A prosthetic finger's outer segment is a plastic shell on two steel pins. The links that curl it pull on a third, loose pin, with far more force than plastic stands. Design the piece that takes this pull, one on each side of the shell; 960 a year.

Datum: the joint pin, x toward the fingertip, y toward the back of the finger.

- Joint pin: 2.5 mm, at (0, 0).
- Second shell pin: 2.5 mm, at (13.5, -0.5).
- Loose pin: 2.5 mm, resting at (4.33, -2.5). Each side is pulled with up to 325 N, roughly along -x, when the open finger is pushed back at its tip. As the finger closes, the pull turns toward -y.
- When the finger is knocked on its back or end, the loose pin must be free to travel 4 mm, at 45° between +x and +y. A spring returns it.
- Room across: a slit 1.0 mm wide.

It lives in a wet, greasy place.

The pull has to go from the loose pin to the joint pin without passing through plastic, in a slit 1.0 mm wide. That calls for a flat steel plate: 0.8 mm stainless 301, spring-hard, laser cut.

The loose pin bears on it with 325 / (2.5 × 0.8) = 163 MPa, which the hard sheet takes without the slot's end opening up.

The slot is 2.7 mm wide and 6.5 mm long, at 45°. A 2.5 mm pin thus slides exactly 4 mm between its ends. In a grip the pull holds the pin on the near end; in a knock it runs up the slot.

Two 2.53 mm holes sit on the shell's pins, so the plate cannot turn and the slot keeps its angle. Their play is only 0.03 mm and a laser holds about ±0.05, so they are cut at 2.4 mm and opened to 2.53 with a carbide reamer. The outline runs 2.5 mm outside the pin centres, which leaves about 1.2 mm of steel round the holes and the slot's ends. It is symmetric through its thickness, so one plate serves both sides.

The part in FreeCAD (millimetres):

```python
"""Cheek plate. It leads the links' pull from the crank pin to the middle pin, so that the nylon bears only the tip's moment, on the long arm to the tail pin."""

import math

import FreeCAD as App
import Part
from FreeCAD import Vector

SLIP = 0.03
MIDDLE_PIN = 2.5
LINK_T = 0.8
CRANK = (5, -30)
CHEEK_R = 2.5
CHEEK_TAIL = (13.5, -0.5)
GIVE, GIVE_ANGLE, GIVE_SLOT = 4, 45, MIDDLE_PIN + 0.2  # the crank pin's slot in the plates: a finger that is pushed on its back or end folds 50 deg


def polar(radius, angle):
    return Vector(radius * math.cos(math.radians(angle)), radius * math.sin(math.radians(angle)), 0)


def corner(radius, angle, start=(0, 0)):
    return Vector(*start) + polar(radius, angle)


def cheek_corners():
    """Middle pin, crank pin, tail pin, and the far end of the crank pin's slot."""
    return [Vector(0, 0, 0), corner(*CRANK), Vector(*CHEEK_TAIL), corner(GIVE, GIVE_ANGLE, corner(*CRANK))]


def crank_slot(width):
    """The pin rests against its near end."""
    r = width / 2
    h = (GIVE + MIDDLE_PIN - GIVE_SLOT) / 2  # from the slot's middle to the centre of each end
    edges = [
        Part.LineSegment(Vector(-h, -r, 0), Vector(h, -r, 0)).toShape(),
        Part.Arc(Vector(h, -r, 0), Vector(h + r, 0, 0), Vector(h, r, 0)).toShape(),
        Part.LineSegment(Vector(h, r, 0), Vector(-h, r, 0)).toShape(),
        Part.Arc(Vector(-h, r, 0), Vector(-h - r, 0, 0), Vector(-h, -r, 0)).toShape(),
    ]
    slot = Part.Face(Part.Wire(edges))
    middle = corner(GIVE / 2, GIVE_ANGLE, corner(*CRANK))
    slot.Placement = App.Placement(middle, App.Rotation(Vector(0, 0, 1), GIVE_ANGLE))
    return slot


def cheek_outline():
    corners = cheek_corners()
    return Part.Face(Part.makePolygon(corners + corners[:1])).makeOffset2D(CHEEK_R)


bottom = Vector(0, 0, -LINK_T / 2)
thickness = Vector(0, 0, LINK_T)

plate = cheek_outline().translated(bottom).extrude(thickness)
plate = plate.cut(crank_slot(GIVE_SLOT).translated(bottom).extrude(thickness))
for pin in (Vector(0, 0, 0), Vector(*CHEEK_TAIL)):
    plate = plate.cut(Part.makeCylinder((MIDDLE_PIN + SLIP) / 2, LINK_T, pin + bottom))

result = plate
Part.show(result)
```
